- Number needed: 12,000 a year, one in each drone motor.
- Job: close the lower end of the spinning bell and stop its magnets from sliding down.
- Datum: lower edge of the bell's steel ring, z = 0, upward positive.
- Steel ring: 73 mm outside, 69 mm bore.
- Magnets: bonded in that bore, inside diameter 63 mm, lower ends at z 1.
- The stator inside them doesn't turn; it is 62 mm across.
- The fixed motor flange lies below, its top at z -2.
- Speed: 3,800 rpm in hover, up to 6,000.
- It mustn't short-circuit the magnets' field.
- Rain, spray mist and dust reach it.

A steel ring at the magnets' ends would draw field away from the stator, so this one is aluminium. It has to run true at 6,000 rpm, and turning gives spigot, shoulder and bore in one chucking, parted from tube with little waste.

The spigot is 68.94 mm across, 0.06 mm under the steel ring's bore: enough for adhesive, and still centred. It is 1 mm high, so its top meets the magnets' ends and holds them at their height.

The shoulder below is 1.5 mm thick, which leaves 0.5 mm to the fixed flange. It is 75 mm across, so it covers the steel ring's lower edge and stands out 1 mm beyond it.

The bore is 64 mm. It stands back 0.5 mm from the magnets' faces, so the magnets alone set the running gap, and it clears the stator by 1 mm all round.

The part in build123d (millimetres):

```python
"""End ring. Heights count from the axis of the drone's arm: the steel ring's lower edge, z = 0 in the brief, is at RING_Z here."""

from build123d import *

MOTOR_D = 75
STATOR_Z = 47.5
RING_BORE = 69
RING_Z = 46.5
END_RING_T, BELL_BORE = 1.5, 64


def anticlockwise(points):
    area = sum(a[0] * b[1] - a[1] * b[0] for a, b in zip(points, points[1:] + points[:1]))
    return points if area > 0 else points[::-1]


def outline(points, plane=Plane.XY, corner=0):
    with BuildSketch(plane) as sketch:
        Polygon(*anticlockwise(list(points)), align=None)
        if corner:
            fillet(sketch.vertices(), corner)
    return sketch.sketch


def turned(profile, at=(0, 0, 0), way=(0, 0, 1), mode=Mode.ADD):
    """Revolves a profile of (diameter, height) about the axis through at."""
    frame = Plane(at, z_dir=way)
    section = Plane(at, x_dir=frame.x_dir, z_dir=-frame.y_dir)
    return revolve(outline([(d / 2, h) for d, h in profile], section), Axis(at, way), mode=mode)


SPIGOT_D = RING_BORE - 0.06
END_RING_OUTSIDE = [(SPIGOT_D - 0.6, STATOR_Z), (SPIGOT_D, STATOR_Z - 0.3), (SPIGOT_D, RING_Z), (MOTOR_D, RING_Z), (MOTOR_D, RING_Z - END_RING_T)]

with BuildPart() as end:
    turned([(BELL_BORE, STATOR_Z), *END_RING_OUTSIDE, (BELL_BORE, RING_Z - END_RING_T)])

result = end.part
```
